At each end of a gearbox's input shaft, one of these sets the taper bearing's preload and keeps the oil in. All positions are measured outward from the shaft's middle. The bearing's outer ring, 62 mm across, has its back face at 62.25, and its cage turns just inside that face. The surrounding sleeve is bored 62 mm as far as 68.85 and threaded M70 x 1.5 from 71.5 to 80.5; a lock ring 10 mm thick, with the same thread, jams against the sleeve's end at 80.5. The shaft is 29.9 mm across up to 92, and a customer's coupling may start at 95. Thrust reaches about 4 kN outward. Oil stands slightly above the shaft's axis, dust and damp outside. The yearly number is 1,200.

Preload must be fine and hold 4 kN, so the part is a threaded ring. Its M70 x 1.5 thread is 19 mm long: 9 mm engage the sleeve and 10 mm the lock ring. Over the 9 mm, thrust gives about 4 MPa of thread shear.

The nose is 61.9 mm, an easy fit in the 62 mm bore, and presses on the bearing ring outside a 54 mm opening that stays clear of the cage. An O-ring groove in the nose stops oil creeping along the thread.

A 30 x 47 x 7 shaft seal is pressed in from the bearing side against a shoulder at 84. It thus sits behind 8 mm of steel, with a 31 mm hole round the shaft. The front face ends at 92, 3 mm short of the coupling, and has four 4 mm holes for a pin spanner.

C45 bar is turned with nose, thread and seal seat in one chucking, so that seal and bearing face run true.

The part in build123d (millimetres):

```python
"""Retainer. Screwed in until its nose preloads the bearing; the seal sits behind its face."""

import math
from collections import namedtuple
from build123d import *

WIDTH = 160
SIDE = WIDTH / 2
EDGE = 1
BREAK = 0.5
NOSE_PLAY = 0.1
TRACK_UNDER = 0.1  # seal tracks are h11, so that a cone passes without scoring them
Bearing = namedtuple("Bearing", "bore od width cone cup corner roller rollers angle lean apex reach")
SMALL = Bearing(30, 62, 17.25, 16, 14, 1, 7.5, 16, 13.856, 11.927, -100.123, 111.295)  # 30206
Seal = namedtuple("Seal", "track od width dust_lip")
INPUT_SEAL = Seal(SMALL.bore - TRACK_UNDER, 47, 7, False)
GLAND_W = 2.65
GLAND_DEPTH = 1.6
CONE_Y = 45
CUP_Y = CONE_Y + SMALL.width
COLLAR_Y = SIDE + 0.5
CUP_SHOULDER, CAGE_ROOM = 54, 2  # what backs a small cup stays clear of the cage
RETAINER_D = 70
RETAINER_BOSS = 60
SHAFT_HOLE = 31
RING_T = 10
PIN_D, PIN_CIRCLE, PINS = 4, 53, 4
RETAINER_THREAD, BOSS_Y, PIN_DEPTH, SEAL_Y, NOSE_GLAND = 9, 92, 6, 84, 2
THREAD_Y = (COLLAR_Y - RETAINER_THREAD, COLLAR_Y + RING_T)
RETAINER_OUT = [(SMALL.od - NOSE_PLAY, CUP_Y, BREAK), (SMALL.od - NOSE_PLAY, THREAD_Y[0]), (RETAINER_D, THREAD_Y[0], EDGE),
                (RETAINER_D, THREAD_Y[1], BREAK), (RETAINER_BOSS, THREAD_Y[1]), (RETAINER_BOSS, BOSS_Y, BREAK)]
RETAINER_IN = [(SHAFT_HOLE, BOSS_Y), (SHAFT_HOLE, SEAL_Y), (INPUT_SEAL.od, SEAL_Y),
               (INPUT_SEAL.od, CUP_Y + CAGE_ROOM, EDGE), (CUP_SHOULDER, CUP_Y + CAGE_ROOM), (CUP_SHOULDER, CUP_Y)]


def half_section(rows):
    """The half section of a turned piece, with its chamfers and fillets."""
    with BuildSketch(Plane.XZ) as sketch:
        Polygon(*[(row[0] / 2, row[1]) for row in rows], align=None)
        for d, z, size in (row for row in rows if len(row) == 3):
            corner = sketch.vertices().sort_by_distance((d / 2, z, 0))[0]
            chamfer(corner, size) if size > 0 else fillet(corner, -size)
    return sketch.sketch


def groove(d, z, depth=GLAND_DEPTH, width=GLAND_W):
    """Cuts a groove in diameter d from z upward; a negative depth goes outward from a bore."""
    mouth, floor = d + math.copysign(BREAK, depth), d - 2 * depth
    revolve(half_section([(floor, z), (mouth, z), (mouth, z + width), (floor, z + width)]), Axis.Z, mode=Mode.SUBTRACT)


with BuildPart() as retainer:
    revolve(half_section(RETAINER_OUT + RETAINER_IN), Axis.Z)
    groove(SMALL.od, CUP_Y + NOSE_GLAND)
    with Locations((0, 0, BOSS_Y)), PolarLocations(PIN_CIRCLE / 2, PINS):
        Hole(PIN_D / 2, PIN_DEPTH)

result = retainer.part
```
